This is the sliding half of a scooter's belt pulley, 50,000 a year, which turns with the crankshaft and moves 11.3 mm along it. Measured from the plane where its 14° belt flank starts at 16 mm radius, it carries the belt out to 51.5 mm radius and holds a 27.05 × 28 mm bearing bush ending 29 mm behind; six rollers, 18 mm across and 14 mm long with 1 mm chamfers, start with their centres 15.2 mm behind at 26 mm radius and run out to 38 mm under a fixed 25° plate. Three nylon guides pressed onto that plate, each 38° from the nearest rollers, drive it through slots 6.08 mm wide, open outward from 37.6 mm radius, which lie 15 to 22 mm behind at the start and 26 to 33 mm at the end; loads are 1,500 N of belt thrust at 40 mm radius, 325 N outward per roller and 75 N per guide, dry at 130 °C.

Six tracks and three posts on one piece would be dear to mill, so I die cast it in aluminium A380 and turn only the flank, rim, outer wall and bush seat.

The plate's slope gives 12·tan 25° = 5.6 mm of the stroke. The tracks must give the other 5.7 mm, so their floors curve from 10° to 41°. They are 14.8 mm wide at the roller's starting centre, and with 1.5° of draft the tightest end play is 0.38 mm. About 5 mm of wall takes the rollers' outward push.

The posts are 5.6 mm wide at the top and have only 0.5° of draft. Play in the guides, loose and cold, is 0.27 mm at the start and 0.47 mm at the end. The press into the plate closes their slots by 0.05 mm and heat takes about 0.1 mm more, so about 0.1 mm and 0.3 mm are left at 130 °C. They rise to 33.7 mm, so the guides never leave them.

The seat is 26.98 mm, which holds the bush 0.07 mm tight. Pockets between the tracks leave 3.2 mm behind the flank.

CAD program (FreeCAD, mm):

```python
"""Movable sheave."""

import FreeCAD as App
import Part
from FreeCAD import Vector
from math import asin, atan2, cos, degrees, hypot, radians, sin, sqrt, tan

CONE, FLAT_R = 14, 16  # for an 18.5 mm V-belt of 28 degrees; each cone starts from a flat
STOCK, EDGE, FILLET = 0.5, 0.5, 0.8  # turning stock, chamfers and inside corners of the castings
DRAFT, FINE_DRAFT = 1.5, 0.5  # on the casting, and on its posts
SHEAVE_R, FLANGE_Z, LEDGE_Z = 57, 12.5, 13.1
WALL_R, WALL_TOP_R, WALL_Z, RIB_R, RIB_T = 53, 52.5, 26, 45.3, 2
TRACK_SKEW, TRACK_W = 38, 14.8  # a track lies 38 degrees to each side of a post
TEE_IN, TEE_W, POST_GAP, PAIR_GAP, GAP_DRAFT = 50.2, 16, 36.6, 11, 5
POST_IN, POST_OUT, POST_Z, POST_W = 38, 44, 33.7, 5.6
PAD_R, PAD_D, PAD_MARK, POST_MARK, MARK_DEPTH = 46.5, 6, 4, 4.4, 0.3
POCKET_END, POCKET_ROUND, POCKET_TIP = 23, 1.4, 3
DISH_T, HUB_Z, DECK_R, DECK_Z, VEE_TIP = 3.2, 29, 26, 24, 23.5
RIB_FOOT = 1.5  # radius where a track's side wall turns up into its rib
GRIP_Z, GRIP_T = 5, 2  # a cast lip for the first chucking, turned off with the cone
ROLLER_D = 18
ROLLER_IN, ROLLER_OUT = 26, 38  # radius of a roller's centre in low and in high gear
PATH_R, PATH_START, STOP_PLAY = 25, 10, 0.05  # the track starts at 10 degrees and steepens outward
PLATE_T = 2.28
RAMP = 25
RAMP_R = 23.7
RAMP_Z = 28.7
BUSH_SEAT = 26.98
POSTS = [0, 120, 240]
PAIRS = [post + 60 for post in POSTS]
TRACKS = [post + side * TRACK_SKEW for post in POSTS for side in (-1, 1)]
SLOPE = tan(radians(RAMP))
ROLLER_Z = RAMP_Z - (ROLLER_IN - RAMP_R) * SLOPE - (PLATE_T + ROLLER_D / 2) / cos(radians(RAMP))
PATH_X, PATH_Z = ROLLER_IN - PATH_R * sin(radians(PATH_START)), ROLLER_Z + PATH_R * cos(radians(PATH_START))
PATH_RISE = PATH_Z - ROLLER_Z - PATH_R * cos(asin((ROLLER_OUT - PATH_X) / PATH_R))
RIB_OUT = TRACK_W / 2 + (WALL_Z - ROLLER_Z) * tan(radians(DRAFT)) + RIB_T


def cone(r):
    """Depth of a belt cone at radius r."""
    return (r - FLAT_R) * tan(radians(CONE))


def polar(r, angle, across=0):
    """The point r along a direction, and across to the left of it."""
    c, s = cos(radians(angle)), sin(radians(angle))
    return Vector(r * c - across * s, r * s + across * c, 0)


def around(body, angles):
    """Copies of a body, turned about the axis."""
    return [body.rotated(Vector(0, 0, 0), Vector(0, 0, 1), angle) for angle in angles]


def profile(corners, y=0):
    """An upright face with these (x, z) corners."""
    points = [Vector(x, y, z) for x, z in corners]
    return Part.Face(Part.makePolygon(points + points[:1]))


def revolved(*corners):
    """The body of revolution with these (radius, height) corners."""
    return profile(corners).revolve(Vector(0, 0, 0), Vector(0, 0, 1), 360)


def fillet_floor(body, radius):
    """The body with a fillet all round its lowest face."""
    floor = min(body.Faces, key=lambda f: f.CenterOfMass.z)
    return body.makeFillet(radius, floor.Edges)


def rounded(*corners):
    """A convex outline with (x, y, radius) corners, as arcs: centre, radius, first and last direction."""
    arcs = []
    for i, (x, y, r) in enumerate(corners):
        x0, y0, _ = corners[i - 1]
        x1, y1, _ = corners[(i + 1) % len(corners)]
        first = degrees(atan2(y - y0, x - x0)) - 90
        turn = (degrees(atan2(y1 - y, x1 - x)) - 90 - first) % 360
        centre = Vector(x, y, 0) - polar(r / cos(radians(turn / 2)), first + turn / 2)
        arcs.append((centre, r, first, first + turn))
    return arcs


def drafted(outline, at, low, high, angle):
    """A prism from low to high, which has the outline at one height and narrows upward by the angle."""
    rims = []
    for z in (low, high):
        grow = (at - z) * tan(radians(angle))  # a hollow arc has a negative radius
        arcs = [
            [centre + polar(r + grow, a) + Vector(0, 0, z) for a in (first, (first + last) / 2, last)]
            for centre, r, first, last in outline
        ]
        edges = []
        for i, arc in enumerate(arcs):
            before = arcs[i - 1][2]
            if (arc[0] - before).Length > 1e-6:
                edges.append(Part.LineSegment(before, arc[0]).toShape())
            edges.append(Part.Arc(*arc).toShape())
        rims.append(Part.Wire(edges))
    return Part.makeLoft(rims, True, True)


def strip(x0, x1, width, corner, y=0):
    """A rounded rectangle from x0 to x1."""
    low, high = y - width / 2, y + width / 2
    return rounded((x0, low, corner), (x1, low, corner), (x1, high, corner), (x0, high, corner))


def track_room():
    """A roller track along +x. Its two ends are the stops of the stroke."""
    end = ROLLER_OUT + ROLLER_D / 2 + STOP_PLAY - PATH_RISE * tan(radians(DRAFT))
    path = Part.makeCylinder(
        PATH_R + ROLLER_D / 2, 2 * TRACK_W, Vector(PATH_X, TRACK_W, PATH_Z), Vector(0, -1, 0)
    )
    room = drafted(strip(ROLLER_IN - ROLLER_D / 2, end, TRACK_W, 1.2), ROLLER_Z, 3, POST_Z, -DRAFT)
    return fillet_floor(room.common(path), FILLET)


def pocket_room(outline):
    """A drafted pocket between two tracks, down to the back of the cone."""
    dish = revolved((FLAT_R - 1, -1), (SHEAVE_R, -1), *[(r, cone(r) + DISH_T) for r in (SHEAVE_R, FLAT_R - 1)])
    dish = dish.rotated(Vector(0, 0, 0), Vector(0, 0, 1), 180)
    return fillet_floor(drafted(outline, WALL_Z, 0, POST_Z, -DRAFT).cut(dish), FILLET)


def post_pocket():
    """The pocket round a post on +x."""
    x, y, _ = polar(PAD_R, TRACK_SKEW, -RIB_OUT)
    return pocket_room(rounded(
        (RIB_OUT / sin(radians(TRACK_SKEW)), 0, POCKET_TIP),
        (x, -y, POCKET_ROUND),
        (TEE_IN, -POCKET_END / 2, POCKET_ROUND),
        (TEE_IN, POCKET_END / 2, POCKET_ROUND),
        (x, y, POCKET_ROUND),
    ))


def pair_pocket():
    """The pocket on +x between the two tracks of a pair, with its ejector pad."""
    skew, end = radians(60 - TRACK_SKEW), PAD_R + 1
    tip = RIB_OUT / sin(skew)
    inner, right, left = rounded(
        (tip, 0, POCKET_TIP),
        (end, (tip - end) * tan(skew), POCKET_ROUND),
        (end, (end - tip) * tan(skew), POCKET_ROUND),
    )
    # the outline runs round the pad, with a rounded corner on each side of it
    x = end - POCKET_ROUND
    y = sqrt((PAD_D / 2 + POCKET_ROUND) ** 2 - (PAD_R - x) ** 2)
    turn = degrees(atan2(y, PAD_R - x))
    return pocket_room([
        inner,
        right,
        (Vector(x, -y, 0), POCKET_ROUND, 0, turn),
        (Vector(PAD_R, 0, 0), -PAD_D / 2, turn, -turn),
        (Vector(x, y, 0), POCKET_ROUND, -turn, 0),
        left,
    ])


def wall_gap(start, width, y=0):
    """An opening in the outer wall, down to the ledge."""
    gap = drafted(strip(start, SHEAVE_R + 3, width, FILLET, y), LEDGE_Z, LEDGE_Z, POST_Z, -GAP_DRAFT)
    return fillet_floor(gap, EDGE)


def guide_post():
    """A post on +x, cast to size, whose back slopes down to the wall, with an ejector mark on top."""
    out = WALL_TOP_R - 0.3
    side = profile(
        [(DECK_R, cone(DECK_R) + 1), (out, cone(out) + 1), (out, WALL_Z), (POST_OUT, POST_Z), (DECK_R, POST_Z)],
        POST_W,
    ).extrude(Vector(0, -2 * POST_W, 0))
    post = drafted(strip(POST_IN, WALL_R + 2, POST_W, FILLET), POST_Z, 0, POST_Z, FINE_DRAFT).common(side)
    post = post.makeFillet(EDGE, [e for e in post.Edges if e.CenterOfMass.z > WALL_Z + 1])
    mark = Vector((POST_IN + POST_OUT) / 2, 0, POST_Z - MARK_DEPTH)
    return post.cut(Part.makeCylinder(POST_MARK / 2, MARK_DEPTH, mark))


def is_post_root(edge):
    """Whether a post meets the floor of its pocket, or the tee behind it, along this edge."""
    centre = edge.CenterOfMass
    for post in POSTS:
        spot = polar(centre.x, -post, centre.y)
        if POST_IN - 1 < spot.x < TEE_IN and abs(spot.y) < POST_W / 2 + 0.5:
            return centre.z < LEDGE_Z or (spot.x > POST_OUT and centre.z < WALL_Z - 1)
    return False


def sheave_casting():
    seat, rim, lip, rib = BUSH_SEAT / 2 - STOCK, SHEAVE_R + STOCK, SHEAVE_R + STOCK - GRIP_T, RIB_R - 0.2
    sheave = revolved(
        (seat - 0.5, HUB_Z), (seat + 0.3, -STOCK), (FLAT_R, -STOCK),
        (lip - 1, cone(lip - 1) - STOCK), (lip, GRIP_Z), (rim, GRIP_Z), (rim + 0.2, LEDGE_Z), (WALL_R + STOCK, LEDGE_Z),
        (WALL_TOP_R + STOCK, WALL_Z), (RIB_R, WALL_Z), (rib, DECK_Z - (rib - DECK_R) * SLOPE), (DECK_R, DECK_Z), (FLAT_R, HUB_Z),
    )
    feet = [e for e in sheave.Edges if isinstance(e.Curve, Part.Circle) and abs(e.Curve.Radius - rib) < 0.01]
    sheave = sheave.makeFillet(RIB_FOOT, feet)
    sheave = sheave.cut(around(track_room(), TRACKS))

    sheave = sheave.cut(around(post_pocket(), POSTS))
    for side in (-1, 1):
        gap = wall_gap(POST_OUT - 1, (POST_GAP - TEE_W) / 2, side * (POST_GAP + TEE_W) / 4)
        sheave = sheave.cut(around(gap, POSTS))
    sheave = sheave.fuse(around(guide_post(), POSTS))
    sheave = sheave.makeFillet(FILLET - 0.2, [e for e in sheave.Edges if is_post_root(e)])  # roots of the posts

    sheave = sheave.cut(around(pair_pocket(), PAIRS))
    sheave = sheave.cut(around(wall_gap(PAD_R - PAD_D / 2 - 1, PAIR_GAP), PAIRS))
    floor = cone(VEE_TIP) + DISH_T + 0.5  # the wall between two tracks stops short of the hub
    sheave = sheave.cut(around(drafted(strip(FLAT_R + 1.5, VEE_TIP, 6.4, 1), floor, floor, POST_Z, -DRAFT), PAIRS))

    tee = hypot(TEE_IN, TEE_W / 2 - (WALL_Z - LEDGE_Z) * tan(radians(GAP_DRAFT)))

    def is_tip(v):
        return any(hypot(hypot(v.X, v.Y) - r, v.Z - WALL_Z) < 0.02 for r in (RIB_R, tee))

    def is_upright(e):
        return abs(e.tangentAt(e.getParameterByLength(e.Length / 2)).z) > 0.9

    tips = [e for e in sheave.Edges if any(is_tip(v) for v in e.Vertexes) and is_upright(e)]
    sheave = sheave.makeFillet(FILLET, tips)  # ends of the tees, and the ribs with their side walls
    mark = Part.makeCylinder(PAD_MARK / 2, MARK_DEPTH, Vector(PAD_R, 0, LEDGE_Z - MARK_DEPTH))
    return sheave.cut(around(mark, PAIRS))  # ejector pads


seat = BUSH_SEAT / 2
turned = revolved(
    (seat, POST_Z + 1), (seat, EDGE), (seat + EDGE, 0), (FLAT_R, 0),
    (SHEAVE_R - EDGE, cone(SHEAVE_R - EDGE)), (SHEAVE_R, cone(SHEAVE_R - EDGE) + EDGE), (SHEAVE_R, FLANGE_Z - EDGE),
    (SHEAVE_R - EDGE, FLANGE_Z), (WALL_R, FLANGE_Z), (WALL_TOP_R, WALL_Z), (WALL_TOP_R, POST_Z + 1),
)

result = sheave_casting().common(turned)
Part.show(result)
```
